- Job: clamp a sliding belt tensioner to the floor of a beam, and give its adjusting screw something fixed to push against.
- The tensioner's foot is 7.5 mm thick and lies on the floor. It has one slot 4.5 wide, along the slide, which lets it move 2 either way.
- Two M4 screws, 10 apart along the slide, come up through floor and slot and end 6 above the foot.
- The adjusting screw is an M3 set screw, parallel to the slide. Its axis is 3 above the foot, in line with the two M4 screws. Its tip stands 5 from the nearer M4 axis and pushes with up to 90 N.
- A wall of the tensioner rises 6 to one side of the screws' line.
- Dry, inside the beam; set once and rarely touched. 500 a year.

One small bar can do both jobs: it is the nut for both clamping screws, and its end face is the stop for the adjusting screw. The screws hold it to the beam, so it stays put while the tensioner slides beneath it.

It is 20 x 10 x 6. The height of 6 uses the full length of the M4 screws, 8.5 turns of thread, and leaves their tips flush. It also puts the adjusting screw at mid height on the end face. The width of 10 leaves 1 to the tensioner's wall. The length places the end face 5 from the first screw, where the adjusting screw meets it.

Flat aluminium bar already has the section, so the piece is sawn to length and its two M4 holes are tapped through in a jig. Nothing needs milling.

CAD program (OpenSCAD, mm):

```openscad
// X nut bar, drawn where it stands in the beam. The origin is the middle of the beam's underside, X runs along the slide and Z points up.
// The foot's top is at z = 14, and the adjusting screw meets the end face at x = -240.

$fn = 96;
eps = 0.01;

X_FOOT_TOP = 20;
X_SLIDER_TOP = 14;
X_NUT_BAR = [-240, -220];
X_NUT_BAR_Y = [-10, 0];
X_TENSIONER_FIX_D = 4;
X_TENSIONER_FIX_PITCH = 10;

function mid(range) = (range[0] + range[1]) / 2;

function row(count, pitch, centre = 0) =
    [for (k = [0 : count - 1]) centre + (k - (count - 1) / 2) * pitch];

module block(x, y, z) {
    translate([x[0], y[0], z[0]])
        cube([x[1] - x[0], y[1] - y[0], z[1] - z[0]]);
}

// The threads that a fixing's screws go into; through is the wall that they pass.
module tap(points, d, through) {
    for (p = points)
        translate([p[0], p[1], p[2] - eps])
            cylinder(d = d, h = through + 2 * eps);
}

difference() {
    block(X_NUT_BAR, X_NUT_BAR_Y, [X_SLIDER_TOP, X_FOOT_TOP]);
    tap([for (x = row(2, X_TENSIONER_FIX_PITCH, mid(X_NUT_BAR))) [x, mid(X_NUT_BAR_Y), X_SLIDER_TOP]],
        X_TENSIONER_FIX_D, X_FOOT_TOP - X_SLIDER_TOP);
}
```
